Guard under the nose of a robot arm, over a belt drive. Datum: quill axis, nose underside z = 0; x backward, z down; mm.

- Frame: nose radius 34, widening to 76. At x 35 its underside steps down 7.
- M3 threads at x 24, y ±34.3 and x 88.5, y ±22.
- A 1 mm foam gasket on the frame must close to 0.7.
- Inside: a 49 pulley on the quill axis, down to z 25.6.
- At x 61.3 a bearing carrier, 49 across, passes out through the cover. It adjusts ±0.6 along x. Its 55 collar, underside at z 25.5, presses a 1.5 mm foam ring onto the cover's floor.
- At the quill, a 35 washer lies flush with the outside at z 29; a felt wiper, 45 across and 1.5 thick, runs on it. A 35 flange must pass through.
- Room: to x 95, z 30.
- IP54, hand knocks.
- 1,200 yearly.

A closed shell with a stepped rim, 1,200 a year, suits injection moulding. ABS V0 at 2.5 mm is stiff enough for a guard that carries no drive load. The tool parts along the stepped rim, and the sides have 1° draft.

Sealing depends on a known squeeze. So a foot 0.7 mm high stands at each screw and seats on the frame, and the gasket can't be crushed.

The screws sit in open channels 7.5 mm wide, which pass an M3 washer. The front channels end 19.5 mm below the nose, the rear ones 5.5 mm below the frame, so the heads stay inside the outline.

The carrier's hole is 51.5 mm. With the carrier at either end of its adjustment, 0.65 mm remains. The floor's inside is at z = 26.5, so the foam ring closes from 1.5 to 1 mm.

The quill's hole is 40 mm, with a 46 mm rebate outside for the wiper. The flange passes with 2.5 mm all round.

CAD program (CadQuery, mm):

```python
"""Lower cover. The guard of the belt drive under the nose; it comes off over the quill's 35 mm flange.

Here x runs forward and z up: the quill's axis is at x = 220, y = 0, and the nose's underside at z = 235.
"""

import math
import cadquery as cq

LINK2 = 220
CLEAR = {3: 3.4, 4: 4.5, 5: 5.5, 6: 6.6, 8: 9}
DRAFT = 1
GASKET = 1
GASKET_GAP = 0.7
GASKET_PLAY = 0.2


def both_sides(*places):
    return [(x, side * y) for x, y in places for side in (1, -1)]


def belt_centres(pitch, length, small, large):
    """The centre distance at which a belt of a stock length is taut."""
    free = length - pitch * (small + large) / 2
    return round((free + math.sqrt(free**2 - 2 * (pitch * (large - small) / math.pi) ** 2)) / 4, 1)


J4_BELT2 = dict(pitch=3, length=225, small=18, large=48)
MIDDLE_X = LINK2 - belt_centres(**J4_BELT2)
FRAME_W = 76
FRAME_Z = 228
FRAME_CORNER = 8
NOSE_R, NOSE_Z, NOSE_STEP, SHOULDER_X = 34, 235, 185, LINK2 - 11
COVER_WALL = 2.5
NOTCH_W = 7.5
NOTCH_WALL = 2.2
COVER_FOOT = 8
NOTCH_EDGE = 1
LOWER_Z, LOWER_REAR, LOWER_CORNER, LOWER_EDGE, CARRIER_HOLE = 206, 127, 10, 4, 51.5
LOWER_SCREWS, LOWER_NOTCH_Z = both_sides((196, 34.3)), 215.5
LOWER_REAR_SCREWS, LOWER_REAR_NOTCH_Z = both_sides((131.5, 22)), 222.5
FRONT_NOTCHES, REAR_NOTCHES = [(x, y, math.copysign(90, y)) for x, y in LOWER_SCREWS], [(x, y, 180) for x, y in LOWER_REAR_SCREWS]
STEP_R, STEP_GAP = 1, (0.55, 0.8)  # the lower gasket's bends over the frame's step, and its room there below and above
BUMPER_HOLE = 40
WIPER_D = 46
WIPER_SUNK = 1.2


def level(z):
    return cq.Workplane("XY", origin=(0, 0, z))


def drawn_in(height):
    """How far a drafted wall moves sideways over a height."""
    return height * math.tan(math.radians(DRAFT))


def arm_plan(z, inset=0.0):
    """The outer arm from above: straight sides that sweep in to the round nose."""
    half, nose, bend = FRAME_W / 2 - inset, NOSE_R - inset, FRAME_CORNER
    rear, corner = LOWER_REAR + inset, LOWER_CORNER - inset
    sweep = math.acos(1 - (FRAME_W / 2 - NOSE_R) / (2 * bend))
    turn = (SHOULDER_X + (bend - inset) * math.sin(sweep), half - (bend - inset) * (1 - math.cos(sweep)))
    end = SHOULDER_X + 2 * bend * math.sin(sweep)
    return (
        level(z)
        .moveTo(rear + corner, -half)
        .lineTo(SHOULDER_X, -half)
        .tangentArcPoint((turn[0], -turn[1]), relative=False)
        .tangentArcPoint((end, -nose), relative=False)
        .lineTo(LINK2, -nose)
        .threePointArc((LINK2 + nose, 0), (LINK2, nose))
        .lineTo(end, nose)
        .tangentArcPoint(turn, relative=False)
        .tangentArcPoint((SHOULDER_X, half), relative=False)
        .lineTo(rear + corner, half)
        .tangentArcPoint((rear, half - corner), relative=False)
        .lineTo(rear, corner - half)
        .tangentArcPoint((rear + corner, -half), relative=False)
        .close()
    )


def arm_block(z, inset=0.0):
    """The drafted arm from the nose's underside down to z."""
    top = arm_plan(NOSE_Z, inset).val()
    bottom = arm_plan(z, inset + drawn_in(NOSE_Z - z)).val()
    return cq.Workplane(obj=cq.Solid.makeLoft([top, bottom], True))


def facing(x, y, way, z):
    """A workplane at a screw, with its x toward the angle way."""
    return cq.Workplane("XY", origin=(x, y, z)).transformed(rotate=(0, 0, way))


def notch(x, y, way, z, more=0.0):
    """A screw's channel in a cover, open toward the angle way; it widens as it leaves z."""
    reach, width = 16, NOTCH_W + 2 * more
    depth = z - (LOWER_Z - 1)
    wide = width + 2 * drawn_in(depth)
    return (
        facing(x, y, way, z)
        .center(reach / 2, 0)
        .slot2D(reach + width, width)
        .workplane(offset=-depth)
        .slot2D(reach + wide, wide)
        .loft(ruled=True)
    )


NOTCHES = [(*place, z) for notches, z in ((FRONT_NOTCHES, LOWER_NOTCH_Z), (REAR_NOTCHES, LOWER_REAR_NOTCH_Z)) for place in notches]


def at_mouth(edge):
    """Whether an edge is where a channel breaks out of the skin; those of the floors stay sharp."""
    c = edge.Center()
    for x, y, way, z in NOTCHES:
        cos, sin = math.cos(math.radians(way)), math.sin(math.radians(way))
        along = (c.x - x) * cos + (c.y - y) * sin
        across = (c.y - y) * cos - (c.x - x) * sin
        # the lines at along = 0 are where the channel's round end runs into its sides
        if 0.01 < abs(along) < 5 and abs(across) < 4.5 and c.z < z - 0.01:
            return True
    return False


def lower_rim(far):
    """All that lies above the lower cover's stepped rim."""
    low, high, rear, front = FRAME_Z - GASKET_GAP, NOSE_Z - GASKET_GAP, LOWER_REAR - far, LINK2 + NOSE_R + far
    inner, outer = (NOSE_STEP + STEP_GAP[0], low), (NOSE_STEP + STEP_GAP[1], high)
    return (
        cq.Workplane("XZ")
        .polyline([(rear, low), inner, outer, (front, high), (front, NOSE_Z + far), (rear, NOSE_Z + far)])
        .close()
        .extrude(FRAME_W, both=True)
        .edges(cq.selectors.NearestToPointSelector((inner[0], 0, inner[1])))
        .fillet(STEP_R + GASKET_GAP)
        .edges(cq.selectors.NearestToPointSelector((outer[0], 0, outer[1])))
        .fillet(STEP_R + GASKET - GASKET_GAP)
    )


def lower_cover_skin():
    skin = arm_block(LOWER_Z).faces("<Z").edges().fillet(LOWER_EDGE)
    for x, y, way, z in NOTCHES:
        skin = skin.cut(notch(x, y, way, z))
    skin = skin.edges().filter(at_mouth).fillet(NOTCH_EDGE)
    skin = skin.cut(lower_rim(10))
    # the quill's hole with the rebate of its wiper
    skin = skin.cut(level(LOWER_Z).center(LINK2, 0).circle(WIPER_D / 2).extrude(WIPER_SUNK))
    return skin.cut(level(LOWER_Z).center(LINK2, 0).circle(BUMPER_HOLE / 2).extrude(COVER_WALL))


def lower_cover_room():
    room = arm_block(LOWER_Z + COVER_WALL, COVER_WALL).faces("<Z").edges().fillet(LOWER_EDGE - COVER_WALL)
    # the bosses round the channels run up to the rim
    for x, y, way, _ in NOTCHES:
        room = room.cut(notch(x, y, way, NOSE_Z, NOTCH_WALL - 0.5))
    return room


cover = lower_cover_skin()

# a foot outside each screw seats on the frame and sets the gasket's squeeze
feet_limit = arm_plan(NOSE_Z, GASKET_PLAY).extrude(LOWER_Z - NOSE_Z)
for notches, z in ((FRONT_NOTCHES, NOSE_Z), (REAR_NOTCHES, FRAME_Z)):
    for x, y, way in notches:
        foot = facing(x, y, way, z).center(COVER_FOOT / 2, 0).rect(COVER_FOOT, COVER_FOOT).extrude(-GASKET_GAP)
        cover = cover.union(foot.intersect(feet_limit))

cover = cover.cut(lower_cover_room())

for places, z in ((LOWER_SCREWS, LOWER_NOTCH_Z), (LOWER_REAR_SCREWS, LOWER_REAR_NOTCH_Z)):
    cover = cover.cut(level(z).pushPoints(places).circle(CLEAR[3] / 2).extrude(NOSE_Z - z, taper=-0.6))

cover = cover.cut(level(LOWER_Z).center(MIDDLE_X, 0).circle(CARRIER_HOLE / 2).extrude(COVER_WALL))

result = cover
```
